The base bolts a six-axis handling robot to the floor and carries its swing joint. Sizes are in mm, from the swing axis and the floor.
- Swing reducer: its fixed output sits 134 up, with a 250 spigot, nine M16 threads on 190 and a 10 dowel at radius 95. Its case, 356 across, turns from 141 up.
- Cable sleeve through the middle: 76 spigot, four M6 on 96. The harness enters from behind.
- Swing stop: a 25 thick lever on a 24 pin, 19 behind, 32 up, against a face 190 to the right. It leans on faces 47 either side of the pin, 57 to 77 above it, and takes the drive's 23 kN at its tip, about 180 above the pin. In a runaway its neck folds at up to 65 kN there; the lever is then renewed, and the base must hold.
- Battery box on top: four M6, 256 and 350 behind, 66 either side, and a 20 hole for its lead, 262 behind.
- Connector plate on the rear face, 385 behind: six M6, 22 and 126 up, in the middle and 104 either side. Cover plate on the front face, 240 ahead: four M6, 22 and 108 up, 76 either side.
- Inside: two harness clamps with two M5 each, and an M6 earth screw.
- The reducer's grease enters from the right, through an M10 hole 124 up. An 8 pin, 218 ahead, sets the swing's zero.
- Loads: 4,900 N m of swing torque, 10,000 N m of tilt.
- M20 floor bolts, on a 750 x 550 plate.
- IP54; 1,200 a year.

This is a hollow, stiff block with many faces, so it is sand-cast in ductile iron 500-7 round a core and machined. Iron is cheap and the loads are low for its section, except at the stop's cheeks, which rule out grey iron. Ductile iron costs more than grey, and needs larger feeders at the thick places.

The roof under the reducer is 21 thick. The nine M16 screws come up through it from inside. Swing torque pulls at 4,900 / 0.095 = 52 kN. Nine screws at about 100 kN each hold 135 kN by friction at 0.15, so the dowel only clocks the joint. Its slot points at the axis and doesn't fight the spigot.

Eight 22 mm holes stand in pairs on feet that are 28 thick under the bolt heads. One of each pair takes a bolt, and the other is spare. With 10,000 N m of tilt about the foot's edge, the furthest of the four bolts takes about 12 kN.

The stop's slot is 94 wide between cheeks 34 thick, which take the lever's push. The drive's 23 kN becomes 23 x 180 / 67 = 62 kN on a cheek, 12.5 out from its root. With about 40 of its height at work, that bends it at 100 MPa, which grey iron bears. A runaway's 65 kN makes it 175 kN and 280 MPa, and grey iron of grade 250 breaks at about 250. So in grey iron a cheek can break off in a runaway and let the robot swing on. Ductile iron 500-7, in a wall as thick as the cheek, yields at about 300 MPa and breaks at about 450, so there the cheek holds. Tunnels lead forward and back from the round body, and give the harness its way in from the rear.

The part in CadQuery (millimetres):

```python
"""Base."""

import math
import cadquery as cq

CENTRE = (0, 0)


def polar(radius, angle, about=CENTRE):
    return (about[0] + radius * math.cos(math.radians(angle)), about[1] + radius * math.sin(math.radians(angle)))


def circle_of(count, across, first=0, about=CENTRE):
    return [polar(across / 2, first + 360 * k / count, about) for k in range(count)]


def grid(along, across):
    return [(a, b) for a in along for b in across]


def both_sides(corners):
    """An outline from its half, mirrored in the second coordinate."""
    return [(c[0], -c[1], *c[2:]) for c in corners] + corners[::-1]


STOCK = 3  # on cast faces that are machined
LEAD_IN = 0.5
H7 = 0.02  # added to the seats of spigots and of bearing rings that slide: the middle of H7
ZERO_PIN = 8  # the swing's zero is set by a pin through a reamed hole here and one in the turning part above
PITCH = {3: 0.5, 4: 0.7, 5: 0.8, 6: 1, 8: 1.25, 10: 1.5, 12: 1.75, 16: 2, 20: 2.5}
TAP_DRILL = {3: 2.5, 4: 3.3, 5: 4.2, 6: 5, 8: 6.8, 10: 8.5, 12: 10.2, 16: 14}
CLEAR = {3: 3.4, 4: 4.5, 5: 5.5, 6: 6.6, 8: 9, 10: 11, 12: 13.5, 16: 17.5, 20: 22}
J1_ACROSS, J1_CARRIER = 356, 250
J1_OUT_HOLES, J1_OUT_SCREW = circle_of(9, 190, 20), 16
J1_DOWEL = (95, 40)  # radius and angle
CARRIER_DOWEL = (10, 24, 12)
DOWEL_TRAVEL = 1  # each way, along its slot in the link
FOOT_HIGH = 30
FOOT = [(92, 186, 12), (100, 232, 25), (172, 241, 40), (226, 196, 35), (226, 96)]
ANCHORS = grid((-195, 195), (-165, 165))
SPARE_ANCHORS = grid((-122, 122), (-208, 208))
COLUMNS = grid((-152, 152), (-150, 150))
BASE_FRONT, BASE_REAR = -240, 385
BASE_LOW, BASE_HIGH = 125, 145
BASE_SEAT, BASE_CEILING = 134, 113
BASE_WALL = 14
REAR_SCREWS = grid((-104, 0, 104), (22, 126))
FRONT_SCREWS = grid((-76, 76), (22, 108))
BASE_CLAMPS, CLAMP_LEVEL = grid((130,), (34, -34)), 58  # harness of the arm, lines of J1 and J2
BASE_BOND = (75, 0)
BASE_LEDGE = (325, 103, 149)
BOX_SCREWS = grid((256, 350), (-66, 66))
BOX_LEAD_AT, BOX_LEAD_HOLE = (262, 0), 20
SLEEVE_FOOT = 76
SLEEVE_SCREWS = circle_of(4, 96, 45)
J1_INLET, J1_INLET_FACE, J1_RISER, J1_RECESS = (-36, 124), 169, 67, (164, 3)
DOG_AT = polar(213, 265)
J1_ZERO = (-218, 0)
STOP_AT = (-DOG_AT[0], 32)
STOP_THICK = 25
STOP_SLOT, STOP_CHEEK, STOP_TOP = 94, 34, 116  # a cheek takes 175 kN in a runaway: the base is of ductile iron 500-7, since grey iron would break
STOP_FLOOR = 190
STOP_SPIGOT = (24, 36)
CLAMP_BORE = 34
PLANES = {"X": "YZ", "Y": "XZ", "Z": "XY"}
WAYS = {"+X": (1, 0, 0), "-X": (-1, 0, 0), "+Y": (0, 1, 0), "-Y": (0, -1, 0), "+Z": (0, 0, 1), "-Z": (0, 0, -1)}


def point(axis, level, at=CENTRE):
    return {"X": (level, *at), "Y": (at[0], level, at[1]), "Z": (*at, level)}[axis[-1]]


def facing(side, level, at=CENTRE):
    """The place of a piece whose own z points to that side."""
    return cq.Location(cq.Plane(point(side, level, at), point(side, 0, (1, 0)), WAYS[side]))


def outline(corners):
    """A polygon; a third number rounds that corner."""
    points = [c[:2] for c in corners]
    sketch = cq.Sketch().polygon(points + points[:1])
    for a, b, radius in (c for c in corners if len(c) > 2):
        sketch = sketch.reset().vertices(cq.NearestToPointSelector((a, b, 0))).fillet(radius)
    return sketch.reset()


def oblong(a0, a1, b0, b1, radius=0):
    sketch = cq.Sketch().push([((a0 + a1) / 2, (b0 + b1) / 2)]).rect(a1 - a0, b1 - b0).reset()
    return sketch.vertices().fillet(radius).reset() if radius else sketch


def pad(axis, start, end, sketch):
    """Extrudes a sketch from one level to another."""
    way = -1 if axis == "Y" else 1
    return cq.Workplane(PLANES[axis]).workplane(offset=way * start).placeSketch(sketch).extrude(way * (end - start))


def revolved(section):
    """Revolves (radius, level) corners about Z."""
    return cq.Workplane("XZ").placeSketch(outline(section)).revolve(360, (0, 0, 0), (0, 1, 0))


def turned(side, top, wall, spots):
    """The room of a round feature at each of its spots; its wall is in (radius, level) from the top."""
    tool = cq.Workplane("XZ").polyline([(0, 0), *wall]).close().revolve(360, (0, 0, 0), (0, 1, 0)).val()
    return cq.Compound.makeCompound([tool.moved(facing(side, top, spot)) for spot in spots])


def drill_point(across):
    """Carbide drills have a point of 140 degrees; the large ones are of HSS, with 118."""
    return across / 2 * math.tan(math.radians(20 if across <= 20 else 31))


def pocket(side, top, floor, across, spots=(CENTRE,)):
    r, depth = across / 2, abs(top - floor)
    return turned(side, top, [(r, 0), (r, -depth), (0, -depth)], spots)


def spigot_seat(side, top, floor, across, spots=(CENTRE,)):
    r, depth = (across + H7) / 2, abs(top - floor)
    return turned(side, top, [(r + LEAD_IN, 0), (r, -LEAD_IN), (r, -depth), (0, -depth)], spots)


def drilled(side, top, floor, across, spots=(CENTRE,)):
    r, depth = across / 2, abs(top - floor)
    return turned(side, top, [(r, 0), (r, -depth), (0, -depth - drill_point(across))], spots)


def reamed(side, top, floor, across, spots=(CENTRE,)):
    r, deep = across / 2, abs(top - floor) + 1
    return turned(side, top, [(r, 0), (r, -deep), (0, -deep - drill_point(across))], spots)


def tapped(side, top, depth, thread, spots=(CENTRE,), deep=None):
    r, pilot = thread / 2, TAP_DRILL[thread]
    deep = deep or depth + 3 * PITCH[thread]
    return turned(side, top, [(r, 0), (r, -depth), (pilot / 2, -depth), (pilot / 2, -deep), (0, -deep - drill_point(pilot))], spots)


def saddle_holes(bore, at=CENTRE, turn=0):
    return circle_of(2, bore + 18, turn, at)


def base_body():
    foot = both_sides([(-c[0], *c[1:]) for c in FOOT[::-1]] + FOOT)
    body = pad("Z", -STOCK, FOOT_HIGH, outline(foot)).faces(">Z").edges().fillet(3)
    body = body.union(revolved([(0, 0), (183, 0), (181, 78, 12), (166, 122), (170, 124), (170, BASE_SEAT + 7), (0, BASE_SEAT + 7)]))
    front_box = pad("Z", -STOCK, BASE_LOW, oblong(BASE_FRONT - STOCK, -110, -97, 97, 6))
    body = body.union(front_box.faces(">Z").edges().fillet(5))
    rear = both_sides([(110, 120), (240, 120, 40), (275, 134, 40), (BASE_REAR + STOCK, 134, 10)])
    body = body.union(pad("Z", -STOCK, BASE_HIGH + STOCK, outline(rear)).faces(">Z").edges().fillet(5))
    for x, y in COLUMNS:
        web = outline([(x, y * 0.9), (x * 0.9, y * 1.05), (x * 0.6, y * 0.92), (x * 0.6, y * 0.6), (x * 0.9, y * 0.7)])
        column = cq.Workplane("XY", origin=(x, y, 10)).circle(19).extrude(BASE_LOW - 11)
        body = body.union(column.faces(">Z").edges().fillet(4))
        body = body.union(pad("Z", 10, BASE_LOW - 2, web))
    front, inner, top = BASE_LEDGE
    for side in (-1, 1):
        ledge = pad("Z", BASE_HIGH - 6, top, oblong(front + 1, BASE_REAR - 1, *sorted((side * (inner + 1), side * 133)), 8))
        body = body.union(ledge.faces(">Z").edges().fillet(3))
    x, slot, block = STOP_AT[0], STOP_SLOT / 2 - STOCK, STOP_SLOT / 2 + STOP_CHEEK
    stop = pad("Z", -STOCK, STOP_TOP, oblong(x - block, x + block, 140, STOP_FLOOR + STOP_THICK, 5))
    stop = stop.cut(pad("Z", -STOCK, STOP_TOP, oblong(x - slot, x + slot, STOP_FLOOR + STOCK, 260, 3)))
    inlet = cq.Workplane("XZ", origin=(0, 150, 0)).center(*J1_INLET).circle(11).extrude(150 - J1_INLET_FACE)
    return body.union(stop).union(inlet)


def base_room():
    clamps_at = BASE_CLAMPS[0][0]
    x, z = STOP_AT
    r = STOP_SPIGOT[0] + 2
    return (
        revolved([(0, -30), (152, -30), (152, 14), (167, 26), (167, 74), (152, BASE_CEILING - STOCK, 10), (34, BASE_CEILING - STOCK), (34, 170), (0, 170)])
        .union(pad("X", 100, BASE_REAR - BASE_WALL, oblong(-106, 106, BASE_WALL, 108, 12)))
        .union(pad("X", 190, BASE_REAR - BASE_WALL, oblong(-105, 105, 30, BASE_HIGH - BASE_WALL, 12)))
        .union(pad("X", BASE_FRONT + BASE_WALL, -100, oblong(-83, 83, BASE_WALL, 108, 12)))
        .union(pad("X", 300, BASE_REAR + 30, oblong(-88, 88, 32, 116, 10)))
        .union(pad("X", BASE_FRONT - 30, -200, oblong(-60, 60, 35, 95, 10)))
        .cut(pad("Z", CLAMP_LEVEL, BASE_CEILING, oblong(clamps_at - 11, clamps_at + 11, -70, 70, 5)))
        # round about the stop's spigot, and drawn out into the foot
        .cut(pad("Y", STOP_FLOOR - STOP_SPIGOT[1] - 14, STOP_FLOOR, oblong(x - r, x + r, z - 9 - r, z + r, r - 0.5)))
    )


piece = base_body().cut(base_room())

# from below
piece = (
    piece.cut(pad("Z", -STOCK - 1, 0, oblong(-248, 392, -245, 245)))
    .cut(pocket("-Z", BASE_CEILING - STOCK - 1, BASE_CEILING, 236))
    .cut(tapped("-Z", BASE_CEILING, 12, 6, SLEEVE_SCREWS))
    .cut(tapped("-Z", CLAMP_LEVEL, 11, 5, [hole for at in BASE_CLAMPS for hole in saddle_holes(CLAMP_BORE, at, 90)]))
    .cut(tapped("-Z", BASE_CEILING, 10, 6, [BASE_BOND]))
)

# from above
for box in ((100, BASE_LEDGE[0], -146, 146), (300, 400, -BASE_LEDGE[1], BASE_LEDGE[1])):
    piece = piece.cut(pad("Z", BASE_HIGH, BASE_HIGH + STOCK + 1, oblong(*box, 10.5)))
piece = (
    piece.cut(pocket("+Z", BASE_HIGH + 1, BASE_SEAT + 4, J1_ACROSS + 8))
    .cut(spigot_seat("+Z", BASE_SEAT + 4, BASE_SEAT, J1_CARRIER))
    .cut(pocket("+Z", BASE_SEAT, BASE_SEAT - J1_RECESS[1], J1_RECESS[0]))
    .cut(spigot_seat("+Z", BASE_SEAT - J1_RECESS[1], BASE_CEILING - 4, SLEEVE_FOOT))
    .cut(drilled("+Z", BASE_SEAT - J1_RECESS[1], J1_INLET[1], 8, [(J1_INLET[0], J1_RISER)]))
    .cut(drilled("+Z", BASE_SEAT, BASE_CEILING - 4, CLEAR[J1_OUT_SCREW], [(x, -y) for x, y in J1_OUT_HOLES]))
    .cut(pocket("+Z", FOOT_HIGH + 1, FOOT_HIGH - 2, 40, ANCHORS + SPARE_ANCHORS))
    .cut(drilled("+Z", FOOT_HIGH - 2, -1, CLEAR[20], ANCHORS + SPARE_ANCHORS))
    .cut(reamed("+Z", BASE_LOW, BASE_LOW - 11, ZERO_PIN, [J1_ZERO]))
    .cut(tapped("+Z", BASE_HIGH, 17, 6, BOX_SCREWS))
    .cut(drilled("+Z", BASE_HIGH, 128, BOX_LEAD_HOLE, [BOX_LEAD_AT]))
)

# The dowel's slot points at the axis: the spigot centres the link, and the dowel only clocks it.
wide = CARRIER_DOWEL[0] + H7
dowel_slot = (
    cq.Workplane("XY", origin=(0, 0, BASE_SEAT))
    .center(*polar(J1_DOWEL[0], -J1_DOWEL[1]))
    .slot2D(wide + 2 * DOWEL_TRAVEL, wide, -J1_DOWEL[1])
    .extrude(-CARRIER_DOWEL[2] - 0.5)
)
piece = piece.cut(dowel_slot)

# from the rear, the front and the side of the stop
x, slot = STOP_AT[0], STOP_SLOT / 2
piece = (
    piece.cut(pad("X", BASE_REAR, BASE_REAR + STOCK + 1, oblong(-137, 137, -6, 150)))
    .cut(tapped("+X", BASE_REAR, 11, 6, REAR_SCREWS))
    .cut(pad("X", BASE_FRONT - STOCK - 1, BASE_FRONT, oblong(-100, 100, -7, 129)))
    .cut(tapped("-X", BASE_FRONT, 11, 6, FRONT_SCREWS))
    .cut(tapped("+Y", J1_INLET_FACE, 13, 10, [J1_INLET], deep=J1_INLET_FACE - J1_RISER + 8))
    .cut(pad("Y", STOP_FLOOR, STOP_FLOOR + STOP_THICK + 1, oblong(x - slot, x + slot, -14, STOP_TOP + 14, 10.5)))
    .cut(reamed("+Y", STOP_FLOOR, STOP_FLOOR - STOP_SPIGOT[1] - 1, STOP_SPIGOT[0], [STOP_AT]))
)

result = piece
```
